- Opens an air valve by hand when there is no current: a quarter turn with a screwdriver lifts the coil's plunger, and it must stay lifted.
- Datum: the top face of an aluminium block, at the axis of an upright hole. The hole is 5.8 mm wide for the first 6 mm, then 5 mm down to 18 mm.
- The plunger is 8 mm thick and lies level, 20 mm below the datum. At rest its end face is 1.5 mm from the hole's axis. The middle 4 mm of this face is soft rubber and must not be touched.
- The lift must be between 0.6 and 1.0 mm, and nil in the rest position.
- A fixed 2 mm dowel points at the axis from the plunger's side, 4 mm below the datum. Its flat tip ends 1.7 mm from the axis. It is there to hold the part in and limit its turn.
- Air at up to 8 bar acts from below.
- Quantity: 3,000 a year.

A small shaft with a flat at its tip can do the lifting. I turn it from C360 brass, which cuts cleanly at this size, mill the flats and slot, and plate it with nickel.

- **Cam:** the shank is 4.8 mm thick, with a flat 1.2 mm from the axis. At rest the flat stands 0.3 mm clear of the plunger. Turned, the round side reaches 2.4 mm and lifts it by 2.4 - 1.5 = 0.9 mm, or 0.8 with the play in the hole. Full lift comes after 60°, and the last 30° run on the round, so the plunger cannot turn it back.
- **Length:** 17.5 mm below the head. The tip overlaps the plunger's rim by 1.5 mm and stays 0.5 mm from the rubber.
- **Notch:** a flat cut 0.5 mm from the axis, 2.2 mm high. Its face meets one edge of the dowel's tip at each end of the 90°. It also holds the shaft in against 0.8 × π/4 × 5² = 16 N of air.
- **Seal:** a 3.2 x 1 mm O-ring sits 9.5 mm down, in the narrow part of the hole.

The part in OpenSCAD (millimetres):

```openscad
// Override.

$fn = 96;
eps = 0.01;

PLAY = 0.1;  // comes off the shaft
PILOT_L = 22;
OVERRIDE_SLOT = [1, 1.2];
OVERRIDE_X = 15.3;
OVERRIDE_D = 5;
OVERRIDE_L = 17.5;
OVERRIDE_HEAD = [7, 2.5];
// a dowel keeps the override in and stops it both ways
DOWEL_D = 2;
DOWEL_L = 5;
DOWEL_Z = -4;
NOTCH_W = 2.2;
DOWEL_TIP = PILOT_L - OVERRIDE_X - DOWEL_L;
NOTCH = (DOWEL_TIP - DOWEL_D / 2) * cos(45);
OVERRIDE_SEAL_Z = -9.5;
OVERRIDE_GROOVE = [3.4, 1.4];
OVERRIDE_CAM = 3;
OVERRIDE_FLAT = 1.2;

d = OVERRIDE_HEAD[0];
h = OVERRIDE_HEAD[1];

module groove(z, root, width) {
    translate([0, 0, z - width / 2])
        linear_extrude(width)
            difference() {
                circle(d = root + 12);
                circle(d = root);
            }
}

// A flat on a shaft along z, facing +y.
module flat(distance, z, height) {
    translate([-15, distance, z - eps])
        cube([30, 10, height + eps]);
}

module override() {
    difference() {
        union() {
            cylinder(d = d, h = h);
            translate([0, 0, -OVERRIDE_L])
                cylinder(d = OVERRIDE_D - 2 * PLAY, h = OVERRIDE_L + eps);
        }
        groove(OVERRIDE_SEAL_Z, OVERRIDE_GROOVE[0], OVERRIDE_GROOVE[1]);
        flat(OVERRIDE_FLAT, -OVERRIDE_L, OVERRIDE_CAM);  // a quarter turn lifts the plunger
        rotate([0, 0, 45])
            translate([NOTCH + d / 2, 0, DOWEL_Z])
                cube([d, d, NOTCH_W], center = true);
        translate([0, 0, h])
            cube([d + 2, OVERRIDE_SLOT[0], 2 * OVERRIDE_SLOT[1]], center = true);
    }
}

override();
```
